This housing is the swinging arm of a robot vacuum's left wheel and holds its gear train; sizes run from the wheel's axis and outboard from the arm's inner face. A 24.4 mm motor sits inboard, 56.7 mm ahead, with a 6.4 mm nose and two M2.5 holes 17 mm apart; gears up to 30.9 mm across start at 3, 7.6 and 12.2 mm, 37.8 and 18.9 mm ahead (on 2 mm pins) and on the axis, where the shaft runs in a 7 x 6 mm bush, and a cover closes the train at 16 mm. The arm turns about the motor's axis in a 28.15 mm seat through a 2 mm wall, 1 to 3 mm inboard, is pulled rearward by 6.4 N, 26.5 mm above that axis when level, and after dropping 22 degrees meets a stop 1.6 mm behind the axis and 20 to 22 mm above it; at peak the inner bush carries up to 18 N, the last gear 20 N (60,000 a year).

Gear centres decide how this arm runs, so one core of the ABS mould forms all the pin and bush seats. The shell follows the gears in a long lobe with 2 mm walls, which clear the largest wheels by about 0.7 mm.

A collar of 27.95 mm round the motor is the inner pivot. The motor sits inside it, so pivot and first pinion share one axis and the motor only turns on the spot as the arm swings. Motor and gears all ride on the arm, so swinging doesn't disturb the gears.

The pins stand in bosses with 2.04 mm bores. The bush is pressed into a 6.95 mm bore, in a boss of 11 mm with a filleted root that takes the 18 N.

A horn 3.2 mm thick is moulded at 22 degrees, so it stands upright at full drop and meets its stop flat. Its 2.2 mm eye takes the spring. The rim is recessed by 1.3 mm for a lapped joint against hair, and three bosses take the cover's screws.

The model, in FreeCAD:

```python
"""Left gear case, drawn about the wheel's axis: x points to the rear, y up, and z outboard from the arm's inner face."""

import FreeCAD as App
import Part
from FreeCAD import Vector
from math import acos, atan2, cos, degrees, hypot, radians, sin, tan

LEFT, RIGHT = SIDES = (-1, 1)
ORIGIN = (0, 0)
UP, DOWN = Vector(0, 0, 1), Vector(0, 0, -1)


def pair(x, y):
    """Two places at x: one y below the x axis, its twin y above."""
    return [(x, side * y) for side in SIDES]


DRAFT = 1
DEEP_DRAFT = 0.6
PIN_DRAFT = 0.55
INSIDE_R, OUTSIDE_R, ROOT_R = 1, 3, 0.6  # where walls meet, and at the roots of ribs and bosses
LEAD_IN = 0.3
PILOT = {2.2: 1.7, 2.6: 2.05, 3: 2.35}  # thread-forming screws
CLEAR = {2: 2.2, 2.2: 2.5, 2.5: 2.7, 2.6: 2.9, 3: 3.3}
BOSS = {2.2: 4.8, 2.6: 5.8, 3: 6.6}
PIN_SLIP = 2.04
ARM_SWING = 22
MODULE = 0.6
PINION_TEETH = 13
WHEEL_TEETH = 50
STAGE = MODULE * (PINION_TEETH + WHEEL_TEETH) / 2
ARM = 3 * STAGE
CASE_R = 18.4
CASE_NOSE_R = 16
CASE_WALL = 2
CASE_SPLIT = 16
CASE_SCREWS = pair(-ARM - 9.8, 7.2) + [(20, 0)]
GEAR_PINS = [(-2 * STAGE, 0), (-STAGE, 0)]
GEAR_Z = (3, 7.6, 12.2)
END_PLAY = 0.15
MOTOR_D = 24.4
MOTOR_SCREWS = pair(-ARM, 8.5)
MOTOR_PAD = 2.4
COLLAR_D = 28
BUSH_D = 7
BUSH_L = 6
BUSH_Z = (1, 17)
HORN_R, HORN_T, HORN_EYE = 30, 3.2, (4, 27)


def lean(height, draft=DRAFT):
    """How far a drafted wall leans over that height."""
    return abs(height) * tan(radians(draft))


def polar(r, angle, about, z):
    return Vector(about[0] + r * cos(radians(angle)), about[1] + r * sin(radians(angle)), z)


def block(place, length, width, root, tip, draft=DRAFT):
    """A rib, length by width at the root; it narrows toward the tip."""
    x, y = place
    wires = []
    for z, inset in ((root, 0), (tip, lean(tip - root, draft))):
        u, v = length / 2 - inset, width / 2 - inset
        corners = [Vector(x + i * u, y + j * v, z) for i, j in ((-1, -1), (1, -1), (1, 1), (-1, 1))]
        wires.append(Part.makePolygon(corners + corners[:1]))
    return Part.makeLoft(wires, True, True)


def post(place, d, root, tip, draft=DRAFT):
    """A round boss or pocket, d across at the tip."""
    base = Vector(place[0], place[1], root)
    way = UP if tip > root else DOWN
    height = abs(tip - root)
    if draft:
        return Part.makeCone(d / 2 + lean(height, draft), d / 2, height, base, way)
    return Part.makeCylinder(d / 2, height, base, way)


def bore(place, d, mouth, end, draft=0):
    """A hole down from its mouth, with a lead-in there; with draft, d is its mean size."""
    x, y = place
    depth = mouth - end - LEAD_IN
    taper = lean(depth, draft) / 2
    r = d / 2 + taper
    lead = Part.makeCone(r + LEAD_IN, r, LEAD_IN, Vector(x, y, mouth), DOWN)
    base = Vector(x, y, mouth - LEAD_IN)
    if draft:
        shaft = Part.makeCone(r, d / 2 - taper, depth, base, DOWN)
    else:
        shaft = Part.makeCylinder(r, depth, base, DOWN)
    return lead.fuse(shaft)


def lobes(circles, grow, z):
    """The outline round circles (x, y, r), which are listed anticlockwise."""
    circles = [(x, y, r + grow) for x, y, r in circles]
    sides = list(zip(circles, circles[1:] + circles[:1]))
    normals = [degrees(atan2(b[1] - a[1], b[0] - a[0]) - acos((a[2] - b[2]) / hypot(b[0] - a[0], b[1] - a[1]))) for a, b in sides]
    edges = []
    for (a, b), before, normal in zip(sides, normals[-1:] + normals, normals):
        edges.append(Part.makeCircle(a[2], Vector(a[0], a[1], z), UP, before, before + (normal - before) % 360))
        edges.append(Part.makeLine(polar(a[2], normal, a, z), polar(b[2], normal, b, z)))
    return Part.Wire(edges)


def case_outline(grow, z):
    return lobes([(CASE_SCREWS[2][0], 0, 5.4), (0, 0, CASE_R), (-2 * STAGE, 0, CASE_R), (-ARM, 0, CASE_NOSE_R), (-2 * STAGE, 0, CASE_R), (0, 0, CASE_R)], grow, z)


def case_body(grow, root, tip, edge):
    """The drafted case outline from root to tip, with a radius round its tip."""
    solid = Part.makeLoft([case_outline(grow, root), case_outline(grow - lean(tip - root), tip)], True, True)
    return solid.makeFillet(edge, [e for e in solid.Edges if abs(e.CenterOfMass.z - tip) < 1e-4])


def make_left_gear_case():
    motor = (-ARM, 0)
    case = case_body(0, CASE_SPLIT, 0, OUTSIDE_R)
    case = case.cut(case_body(-CASE_WALL, CASE_SPLIT, CASE_WALL, INSIDE_R))
    case = case.cut(Part.Face(case_outline(-1, CASE_SPLIT - 1.3)).extrude(Vector(0, 0, 1.3)))

    solids = [block((CASE_SCREWS[2][0] + 2, 0), 4.2, 5.4, CASE_WALL, CASE_SPLIT - 1.3, DEEP_DRAFT)]
    holes = []
    for place in CASE_SCREWS:
        solids.append(post(place, BOSS[2.2], CASE_WALL, CASE_SPLIT, DEEP_DRAFT))
        holes.append(bore(place, PILOT[2.2], CASE_SPLIT, CASE_SPLIT - 7, PIN_DRAFT))

    # Motor seat; its collar is the inner pivot
    solids.append(post(motor, COLLAR_D + 3, CASE_WALL, -0.75, 0))
    solids.append(post(motor, COLLAR_D - 0.05, -0.75, -4, DEEP_DRAFT))
    holes.append(post(motor, MOTOR_D + 0.3, -4, 0))
    holes.append(post(motor, 6.5, 0, CASE_WALL, 0))
    for place in MOTOR_SCREWS:
        solids.append(post(place, 5.4, CASE_WALL, MOTOR_PAD, 0))
        holes.append(post(place, CLEAR[2.5], 0, MOTOR_PAD, 0))

    # Seats of the gear pins and the bush
    for pin, z in zip(GEAR_PINS, GEAR_Z):
        solids.append(post(pin, 5, CASE_WALL, z - END_PLAY))
        holes.append(bore(pin, PIN_SLIP, z - END_PLAY, 1))
    seat = post(ORIGIN, BUSH_D + 4, CASE_WALL, BUSH_Z[0] + BUSH_L)
    floor = Part.makeCylinder(BUSH_D + 4, 1, Vector(0, 0, CASE_WALL - 1))
    seat = seat.fuse(floor).removeSplitter()
    root = [e for e in seat.Edges if abs(e.CenterOfMass.z - CASE_WALL) < 1e-4 and e.Length < 40]
    solids.append(seat.makeFillet(ROOT_R, root))
    holes.append(bore(ORIGIN, BUSH_D - 0.05, BUSH_Z[0] + BUSH_L, BUSH_Z[0], PIN_DRAFT))

    # Horn with the spring's eye; it stands upright when the wheel hangs
    swing = App.Placement(Vector(-ARM, 0, 0), App.Rotation(UP, ARM_SWING)).toMatrix()
    horn = block((0, (HORN_R + 15) / 2), HORN_T, HORN_R - 15, CASE_SPLIT, 0.5, DEEP_DRAFT)
    pad = Part.makeBox(6.4, 5.8, 2.4, Vector(HORN_EYE[0] - 0.5 - 6.4 / 2, HORN_EYE[1] - 0.1 - 5.8 / 2, CASE_SPLIT - 2.4))
    pad = pad.makeFillet(1.2, [e for e in pad.Edges if abs(e.Length - 2.4) < 1e-4])
    eye = post(HORN_EYE, 2.2, CASE_SPLIT - 2.4, CASE_SPLIT, 0)
    solids += [horn.transformed(swing), pad.transformed(swing)]
    holes.append(eye.transformed(swing))

    return case.multiFuse(solids).removeSplitter().cut(holes).removeSplitter()


result = make_left_gear_case()
Part.show(result)
```
